The electronics in a delivery robot's base are reached through an opening in the top of its plastic skin. A lid must close that opening and hold the skin down. Positions (x, y) are from the base's middle, forward negative; heights are from the floor.

- Skin: flat top at 233 mm, 652 × 404 mm with rounded corners. The opening is 560 × 344 mm, with a 76 mm round notch at (−275, 0).
- Threaded pillars, M6: (±223, ±183) and (±295, ±95).
- Deck posts, 35 mm across, rise through at (±200, ±150).
- A scanner, 54 mm across at this height, rises through at (−275, 0).
- A snap-in cable socket needs a hole 11.6 × 33.6 mm at (−247, 135), long side across.
- Leads lie up to 228 mm high. A hand pressing with 100 N during service must not reach them.
- 500 a year, for dusty halls.

A flat lid is enough, so it is laser cut from 1.5 mm S235 and powder coated, with no bends or tools.

Its outline follows the skin's top, 644 × 396 mm. That covers the opening by 42 mm at the ends, 9 mm at the notch and 26 mm at the sides, and clamps the skin between lid and pillars under eight screws in 7 mm holes.

Stiffness sets the thickness. Taken as a plate with its edges held along the pillars, 590 × 366 mm, it sags about 3.3 mm under 100 N at its middle, and the leads are 5 mm below. Between the pillars only the skin's rim holds the edges, so the clearance is to be tested.

The post holes are 37 mm, 1 mm clear all round. Left open, these four gaps, about 450 mm² together, let dust in, so a soft collar closes each: 33 mm inside and 47 mm outside, cut from 3 mm self-adhesive closed-cell foam and stuck on top of the lid after coating. It is 1 mm tight all round, as the lid can shift 0.5 mm on its screws. The scanner's hole is 62 mm; the gap round it is left for a separate soft collar to close. The socket's slot is cut to its stated size, so that the ears snap in.

CAD program (FreeCAD, mm):

```python
"""Top cover. x and y are the base's; z = 0 is the lid's underside, 233 mm above the floor."""

import math
import FreeCAD as App
import Part
from FreeCAD import Vector

SIDES = (-1, 1)  # left, right; or front, rear
SHELL_PLAN = (720, 472, 68, 16, 12, 48)  # length, width, corner radius, bow of the sides, bow of the ends, half the flat in each end
COVER_T, COVER_INSET = 1.5, 38
PILLARS, PILLAR_HOLE = [(i * x, j * y) for i in SIDES for j in SIDES for x, y in ((223, 183), (295, 95))], 7
SCANNER_X = -275
SCANNER_HOLE = 62
HARNESS = (-247, 135)  # middle of the cable socket's hole, beside the right front post
HARNESS_SLOT = (11.6, 33.6)
POST_X, POST_Y, POST_D = 200, 150, 35  # a foam collar on the lid, 33 inside and 47 outside, shuts the gap round each post
POSTS = [(i * POST_X, j * POST_Y) for i in SIDES for j in SIDES]


def plan_arcs(length, width, corner, side_bow, end_bow, flat):
    """Centres and radii of a bowed plan's quarter: end, corner and side, each tangent to the next."""
    side_r, end_r = (length / 2 - end_bow) ** 2 / (2 * side_bow), (width / 2 - side_bow - flat) ** 2 / (2 * end_bow)
    side, end = Vector(0, width / 2 - side_r, 0), Vector(length / 2 - end_r, flat, 0)
    apart, way = (end - side).Length, (end - side).normalize()
    along = ((side_r - corner) ** 2 - (end_r - corner) ** 2 + apart**2) / (2 * apart)
    across = math.sqrt((side_r - corner) ** 2 - along**2)
    return (end, end_r), (side + way * along - Vector(-way.y, way.x, 0) * across, corner), (side, side_r)


def radius_arc(start, end, radius):
    """The short counterclockwise arc from start to end."""
    chord = end - start
    bow = radius - math.sqrt(radius**2 - (chord.Length / 2) ** 2)
    middle = (start + end) * 0.5 + Vector(chord.y, -chord.x, 0).normalize() * bow
    return Part.Arc(start, middle, end).toShape()


def plan(sizes, inset=0):
    """The outline of the skin's lower edge seen from above, drawn in by inset."""
    (end, end_r), (middle, corner), (side, side_r) = plan_arcs(*sizes)
    a = end + Vector(end_r - inset, 0, 0)
    b = end + (middle - end).normalize() * (end_r - inset)
    c = side + (middle - side).normalize() * (side_r - inset)
    edges = []
    for i in SIDES:
        b0, a0 = Vector(i * b.x, -i * b.y, 0), Vector(i * a.x, -i * a.y, 0)
        a1, b1, c1 = a * i, b * i, c * i
        c2, b2 = Vector(-i * c.x, i * c.y, 0), Vector(-i * b.x, i * b.y, 0)
        edges += [
            radius_arc(b0, a0, end_r - inset),
            Part.LineSegment(a0, a1).toShape(),
            radius_arc(a1, b1, end_r - inset),
            radius_arc(b1, c1, corner - inset),
            radius_arc(c1, c2, side_r - inset),
            radius_arc(c2, b2, corner - inset),
        ]
    return Part.Face(Part.Wire(edges))


cover = plan(SHELL_PLAN, COVER_INSET).extrude(Vector(0, 0, COVER_T))

holes = []
for places, d in ((POSTS, POST_D + 2), (PILLARS, PILLAR_HOLE), ([(SCANNER_X, 0)], SCANNER_HOLE)):
    for x, y in places:
        holes.append(Part.makeCylinder(d / 2, COVER_T + 2, Vector(x, y, -1)))
holes.append(
    Part.makeBox(
        HARNESS_SLOT[0],
        HARNESS_SLOT[1],
        COVER_T + 2,
        Vector(HARNESS[0] - HARNESS_SLOT[0] / 2, HARNESS[1] - HARNESS_SLOT[1] / 2, -1),
    )
)

result = cover.cut(holes)
Part.show(result)
```
